This is the right-hand guide of a riddling machine's lift column. A roller 78 mm across runs in it, its axis travelling from 163 to 1,597 above the floor, and presses forward with up to 8.8 kN. Sideways from the screw's axis the roller spans 59 to 94 mm, and a sliding pad beside it ends at 100, needs 2 mm of play and pushes outward with up to 7.8 kN. Cross plates are welded on 51 mm behind the roller's axis, and a head plate at 1,692. Stop blocks at 104 and 1,656 are each held by two M12 bolts, 14 mm in front of and 16 mm behind the roller's axis, and take up to 17 kN. Two M18x1 sensors look at the roller from the side at 141 and 1,620, 26 mm behind its axis. Damp cellar; 120 a year.

A rolled section gives the roller its track, the pad its sliding face and the column its stiffness in one piece. I take a channel of 100 × 50 × 10 in S355. Inside it is 80 wide, so the 78 mm roller has 2 mm of play, and its flanges reach over 32 of the roller's 35 mm.

The roller's force acts about 24 mm from the web. Spread over some 100 mm of flange, 8.8 kN × 24 mm gives 127 MPa in the 10 mm thickness. The pad bends the web less: 7.8 kN × 80/4 mm over the same length is 94 MPa.

The web is just as thick, so each sensor can be screwed straight into it with ten turns of thread. Four clearance holes of 13.5 mm take the stop bolts. The channel is sawn to 1,647 mm, which leaves its lower end 45 above the floor, then drilled and tapped in a jig. It is galvanized after welding, with the sensors' threads masked.

CAD program (CadQuery, mm):

```python
"""Right channel. The two limit sensors look through its web at the guide roller.
Its origin lies on the web's outer face at the lower end, 45 above the floor and 1 mm behind the roller's axis; x runs backward, y inward to the screw, z up."""

import math
import cadquery as cq

SLAB = 20
RAMP_R = 1010
RAMP_CENTRE = (920, 1253)
RAMP_FALL = 2
CLEAR = {4: 4.5, 6: 6.6, 8: 9, 10: 11, 12: 13.5, 16: 18}
CHANNEL, ROLLER_D = (100, 50, 10), 78                  # rollers and stop blocks keep clear of its inner radii of 10, which aren't drawn
COLUMN_Y = 200
COLUMN_BOTTOM = 45
SCREW_Y = COLUMN_Y + CHANNEL[0] / 2 - CHANNEL[2] - ROLLER_D / 2       # the load always draws the rollers to the front flanges
STOP, STOP_BOLT_Y, OVERRUN = (40, 35, 58), 15, 0.35    # stop blocks, and the degrees of tilt from a limit sensor to its stop
BLOCK, BLOCK_TOP = (280, 120, 88), 1800
BLOCK_BOTTOM = BLOCK_TOP - BLOCK[2]
COLUMN_TOP = BLOCK_BOTTOM - SLAB
CHANNEL_L = COLUMN_TOP - COLUMN_BOTTOM
WHEEL_AT = (120, 1075)
WHEEL_D = 120
SENSOR_D = 18
LIMIT_BACK = 26


def sin(angle):
    return math.sin(math.radians(angle))


def cos(angle):
    return math.cos(math.radians(angle))


def tan(angle):
    return math.tan(math.radians(angle))


def ramp_height(reach, above=0):
    """Height of the ramp's edge, or of a wheel's centre that runs so far above it, at that reach from the back."""
    radius = RAMP_R - above
    knee = RAMP_CENTRE[0] - radius * sin(RAMP_FALL)
    if reach < knee:
        return RAMP_CENTRE[1] - math.sqrt(radius ** 2 - (RAMP_CENTRE[0] - reach) ** 2)
    return RAMP_CENTRE[1] - radius * cos(RAMP_FALL) - (reach - knee) * tan(RAMP_FALL)


def hinge_height(tilt):
    """Height of the nut at which the wheels hold the frame at that tilt."""
    forward, down = WHEEL_AT
    return ramp_height(SCREW_Y + forward * cos(tilt) + down * sin(tilt), WHEEL_D / 2) + down * cos(tilt) - forward * sin(tilt)


END_Z = (hinge_height(90 + OVERRUN), hinge_height(-OVERRUN))
LIMIT_Z = [round(hinge_height(tilt) + way * math.sqrt((ROLLER_D / 2) ** 2 - LIMIT_BACK ** 2)) for tilt, way in ((90, -1), (0, 1))]
STOP_Z = [round(z + way * ((ROLLER_D + STOP[0]) / 2 + 0.2), 1) for z, way in zip(END_Z, (-1, 1))]
SIDES = (-1, 1)

LIMIT_TAPS = [(COLUMN_Y - SCREW_Y + LIMIT_BACK, z - COLUMN_BOTTOM) for z in LIMIT_Z]
STOP_HOLES = [(side * STOP_BOLT_Y, z - COLUMN_BOTTOM) for z in STOP_Z for side in SIDES]


def channel_section(width, height, wall):
    outer, inner = width / 2, width / 2 - wall
    return cq.Workplane("XY").polyline([
        (-outer, 0), (outer, 0), (outer, height), (inner, height),
        (inner, wall), (-inner, wall), (-inner, height), (-outer, height),
    ]).close()


result = (
    channel_section(*CHANNEL).extrude(CHANNEL_L)
    .copyWorkplane(cq.Workplane("XZ"))
    .pushPoints(STOP_HOLES).circle(CLEAR[12] / 2).cutBlind(-(CHANNEL[2] + 1))
    .copyWorkplane(cq.Workplane("XZ"))
    .pushPoints(LIMIT_TAPS).circle(SENSOR_D / 2).cutBlind(-(CHANNEL[2] + 1))
)
```
